Between a sliding table's track and the left edge of a machine's deck lies a strip to be covered. A cable chain rolls on it.

- Deck length 1,650 mm. A plate closes each end, and stands as high as the covering's top. The track's side is 166 mm from the raised rim of the deck's edge beam; the beam offers a 13 mm ledge beside that rim.
- Five cross members, 30 mm wide and level with the ledge, lie 25 mm from the front end and every 365 mm. Each has an M3 thread 99 mm from the rim.
- The covering's top is 3 mm above them.
- The chain's fixed end: two M4 screws from above, 22 and 36 mm from the rim, 1,590 mm from the front. No hand reaches the underside later.
- Four 4 mm air tubes, side by side, come up 29 mm from the rim at 1,633 mm.
- A hand may lean on it with 200 N.
- 60 a year.

The neighbours set the level, so the skin is 3 mm sheet, 163.5 mm wide and 1,648 mm long. That leaves 0.5 mm at the track and 2 mm at the rim, with 11 mm lying on the ledge. Lengthwise it stops 1 mm short of each end plate: at the deck's full 1,650 mm it would have no clearance between them, and a sheet cut slightly long wouldn't go in.

Between cross members the clear span is 335 mm. Taken as a simple beam, 200 N gives 200 x 335 / 4 / (163.5 x 3² / 6) = 68 MPa. Behind the last cross member the skin juts out 149 mm, which is worse: with the ledge's help left out, 200 N at the end gives 200 x 149 / (163.5 x 3² / 6) = 122 MPa. 5052-H32 yields at 160 MPa or more, so it carries both.

The chain rolls 16 to 42 mm from the rim and never meets the five M3 screws. They are countersunk so that no head stands up under a leaning hand. The chain's end is screwed into two clinch nuts pressed in from below before the skin is laid, since nobody can hold a loose nut there. A 20 mm hole passes the row of tubes, about 17 mm wide, and takes a snap-in bush against the cut edge.

The sheet is laser cut, countersunk and anodised.

CAD program (OpenSCAD, mm):

```openscad
// Left skin. The rim is at x = -429 and the track's side at x = -263; the deck's front end is at y = -95, and z = 0 is the skin's underside.

$fn = 96;
eps = 0.01;

SCREW = 3;
CLEARANCE = 3.4;
COUNTERSINK = 2.24;  // ISO 10642: head over thread
CLINCH_HOLE = 5.4;  // self-clinching nut M4
DECK_W = 892;
DECK_FRONT = -95;
DECK_L = 1650;
DECK_REAR = DECK_FRONT + DECK_L;
DECK_RIM = 17;
CROSS_Y = [for (k = [0:4]) -70 + 365 * k];
SKIN_T = 3;
SKIN_GAP = 1;
SKIN_SCREW_X = 330;
TRACK_X = 210;
TRACK_W = 106;
TABLE_Y = 640;
Y_CHAIN_LOWER = 1340;  // runs are measured from the bend's centre
Y_CHAIN_UPPER = 345;
Y_CHAIN_HOLES = 14;
Y_CHAIN_X = 190;
BRACKET_Y = 140;
Y_CHAIN_PORT = 1538;
TUBE_HOLE = 20;

// Where the fixed end of the table's chain is screwed down.
y_chain_anchor = TABLE_Y - BRACKET_Y - Y_CHAIN_UPPER + Y_CHAIN_LOWER;
chain_x = -(TRACK_X + Y_CHAIN_X);

rim_x = -(DECK_W / 2 - DECK_RIM - 2 * SKIN_GAP);
track_side_x = -(TRACK_X + TRACK_W / 2 + SKIN_GAP / 2);

module drilled(d) {
    translate([0, 0, -eps])
        cylinder(d = d, h = SKIN_T + 2 * eps);
}

module countersunk(m, d) {
    head = COUNTERSINK * m;
    depth = (head - d) / 2;
    drilled(d);
    translate([0, 0, SKIN_T - depth])
        cylinder(r1 = d / 2, r2 = head / 2 + eps, h = depth + eps);
}

difference() {
    translate([rim_x, DECK_FRONT + SKIN_GAP, 0])
        cube([track_side_x - rim_x, DECK_REAR - DECK_FRONT - 2 * SKIN_GAP, SKIN_T]);

    // screws
    for (y = CROSS_Y)
        translate([-SKIN_SCREW_X, y, 0])
            countersunk(SCREW, CLEARANCE);

    // chain
    for (i = [-1, 1])
        translate([chain_x + i * Y_CHAIN_HOLES / 2, y_chain_anchor, 0])
            drilled(CLINCH_HOLE);

    // tubes
    translate([chain_x, Y_CHAIN_PORT, 0])
        drilled(TUBE_HOLE);
}
```
